The rotor carries an 8 g plush mouse round a fixed steel pin when a cat bats it. Datum: the pin's axis and the mouse's mid-plane, height 0.

- Pin: 3 mm, vertical.
- Below: an ABS post, 6.6 mm across, with a flat top at −6 mm and a 3.6 mm mouth. Gussets round it reach −10 mm.
- Above: a fixed socket under the deck, 7.6 mm across, its face at +24.5 mm, with a 5.8 mm mouth. Under a cat it can sink 0.4 mm, or 0.9 mm if the pin is 0.5 mm short, and the rotor must still turn.
- Mouse: its hollow core is centred at radius 82 mm and lies across the radius. It comes in an upper and a lower half, which close on the arm at height 0. Slots 8.6 mm wide and 2.3 mm high pass through both flanks, whose faces lie at least 8.8 mm either side of centre. Bores of 3.3 mm, at the centre, reach 8 mm up and down.
- From 180 rpm it should coast four turns.
- A paw may press the mouse down 7.8 mm to the floor, or hook it up about 20 mm against the deck; nothing may break.
- Loose fur is everywhere. One per toy, 100,000 a year.

Low friction and a springy arm both point to acetal, moulded in one piece.

The hub is 29.1 mm long, from the post's top to 1.4 mm under the socket, which leaves 0.5 mm when the socket is down on the shortest pin. It touches the pin only on a 4 mm land at each end. The lower land is 3.2 mm and the upper about 3.6 mm, since the bore tapers between them to release its core pin. That play lets the mouse dip about 1.2 mm. The thrust face is only 5.4 mm across, which keeps the friction radius small. A 14 mm skirt hangs 2 mm below it against fur and clears the gussets by at least 2 mm.

The arm is 2 mm thick and 8 mm wide at the mouse. Pressed to the floor, a plain strip strains 1.5 × 2 × 7.8 / 75² = 0.4%; hooked up to the deck, 1.5 × 2 × 20 / 75² = 1.1%. A low rib, 1.1 mm high at the hub, raises these by about a sixth, to 0.5% and 1.3%, and fades out by 66 mm. Acetal bears some 2% again and again, so the arm springs back from both. The arm's end crosses the core through both slots, so the mouse cannot twist, and 3 mm pegs above and below hold it against a pull.

The model, in build123d:

```python
"""Rotor."""

from math import radians, sqrt, tan
from build123d import *

DRAFT = 1
BORE_DRAFT = 0.6
RIB_DRAFT = 0.5
ROOT_R = 0.4  # at the roots of ribs and bosses
LEAD_IN = 0.4
LAP = 0.8  # a rib or boss runs so far into the wall that carries it
SHELL_R = 125
POST_Z = 19
SOCKET_Z = 49.5  # like POST_Z and MOUSE_Z, a height above the ground; the rotor itself is drawn from the mouse's mid-plane
END_PLAY = 1.4  # the hub stays free with the deck down on the shortest pin
MOUSE_AT = 82
MOUSE_Z = 25
RUN_BORE = 3.2
JOURNAL_L = 4  # a land at each end of the bore; the upper one is wider by the draft between them
HUB_D = 6.6
THRUST_D = 5.4
HUB_SKIRT_D = 14
HUB_SKIRT_T = 1.4
HUB_SKIRT_LAP = 2
ARM_T = 2
ARM_W = 8
ARM_ROOT_W = 10
ARM_ROOT_R = 5
ARM_NECK = 66  # the arm is flat and parallel from here on
ARM_RIB_T = 5  # low and wide: under a paw the arm springs to the floor or the deck, and back
ARM_RIB_H = 1.1
PEG_D = 3
PEG_H = 5
RUMP_X = -10
RUMP_R = 10
SNOUT_X = 27
SNOUT_R = 2
NOTCH_PLAY = 0.3  # round the arm, so that the halves seat on their rims alone
FLANK_R = ((SNOUT_X - RUMP_X) ** 2 + RUMP_R ** 2 - SNOUT_R ** 2) / (2 * (RUMP_R - SNOUT_R))


def lean(height, angle):
    """How far a drafted face moves sideways over a height."""
    return abs(height) * tan(radians(angle))


def outline(plane, *corners):
    """A sketch through corners (u, v), rounded where a corner is (u, v, radius)."""
    with BuildSketch(plane) as sketch:
        with BuildLine():
            Polyline(*[corner[:2] for corner in corners], close=True)
        make_face()
        for u, v, *radius in corners:
            if radius:
                fillet(sketch.vertices().sort_by_distance((u, v, 0))[0], *radius)
    return sketch.sketch


def turned(*corners):
    """A solid of revolution about z, from the (r, z) corners of its half section."""
    section = outline(Plane.XZ, *corners)
    with BuildPart() as solid:
        revolve(section, axis=Axis.Z)
    return solid.part


def flank_corners(at, side, tip_z, face_z, angle):
    """One drafted flank of a rib or boss, from its tip to a rounded root on the face that carries it."""
    root, sunk_z = at + side * lean(face_z - tip_z, angle), face_z + (LAP if face_z > tip_z else -LAP)
    return [(at, tip_z), (root, face_z, ROOT_R), (root + side * LAP, face_z), (root + side * LAP, sunk_z)]


def rib(side_view, thickness, tip_z, face_z):
    """A rib in the XZ plane, from the corners of its side view."""
    right, left = (flank_corners(side * thickness / 2, side, tip_z, face_z, RIB_DRAFT) for side in (1, -1))
    side_sketch, section = outline(Plane.XZ, *side_view), outline(Plane.YZ, *right, *left[::-1])
    with BuildPart() as blade:
        extrude(side_sketch, amount=3 * thickness, both=True)
        extrude(section, amount=2 * SHELL_R, both=True, mode=Mode.INTERSECT)
    return blade.part


def flank(x, grow=0):
    """Radius of the mouse at x, grow outside its core, and the slope there in degrees."""
    rise = sqrt((FLANK_R + grow) ** 2 - (x - RUMP_X) ** 2)
    return rise - FLANK_R + RUMP_R, Vector(0, rise).get_angle(Vector(x - RUMP_X, rise))


low, high, half_t = POST_Z - MOUSE_Z, SOCKET_Z - END_PLAY - MOUSE_Z, ARM_T / 2
bore_r, hub_r, skirt_r, skirt_z = RUN_BORE / 2, HUB_D / 2, HUB_SKIRT_D / 2, low - HUB_SKIRT_LAP
upper_r = bore_r + lean(high - low - 2 * JOURNAL_L, BORE_DRAFT)
skirt_lean, skirt_in = lean(skirt_z + half_t, DRAFT), skirt_r - HUB_SKIRT_T
hub = turned((bore_r + LEAD_IN / 2, low), (THRUST_D / 2, low), (hub_r, low + LAP), (hub_r + lean(low, DRAFT), -half_t, ROOT_R),
             (skirt_in - skirt_lean, -half_t, ROOT_R), (skirt_in, skirt_z), (skirt_r - skirt_lean, skirt_z), (skirt_r, -half_t),
             (skirt_r, half_t), (hub_r + lean(high, DRAFT), half_t, LAP), (hub_r, high),
             (upper_r + LEAD_IN, high), (upper_r, high - LEAD_IN), (upper_r, high - JOURNAL_L), (bore_r, low + JOURNAL_L), (bore_r, low + LEAD_IN))
rib_start, rib_top = hub_r - LAP, half_t + ARM_RIB_H
arm_rib = rib(((rib_start, 0), (ARM_NECK, 0), (ARM_NECK, half_t), (rib_start, rib_top)), ARM_RIB_T, rib_top, half_t)
peg_r, peg_z = PEG_D / 2, half_t + PEG_H
peg = turned((0, -peg_z), (peg_r - LEAD_IN, -peg_z), (peg_r, LEAD_IN - peg_z), (peg_r, peg_z - LEAD_IN), (peg_r - LEAD_IN, peg_z), (0, peg_z))
tip = MOUSE_AT + flank(ARM_W / 2)[0] - NOTCH_PLAY
with BuildPart() as rotor:
    # Arm: its end passes right through the mouse's core
    with BuildSketch() as plan:
        Polygon((0, -ARM_ROOT_W / 2), (ARM_NECK, -ARM_W / 2), (tip, -ARM_W / 2), (tip, ARM_W / 2), (ARM_NECK, ARM_W / 2), (0, ARM_ROOT_W / 2), align=None)
        Circle(skirt_r)
        fillet(plan.vertices().sort_by(Axis.X)[:2], ARM_ROOT_R)
        Circle(hub_r, mode=Mode.SUBTRACT)
    extrude(amount=half_t, both=True)
    add(arm_rib)
    # Hub, with a narrow thrust face and a skirt that keeps fur out
    add(hub)
    # Pegs that hold the mouse against a pull
    with Locations((MOUSE_AT, 0)):
        add(peg)

result = rotor.part
```
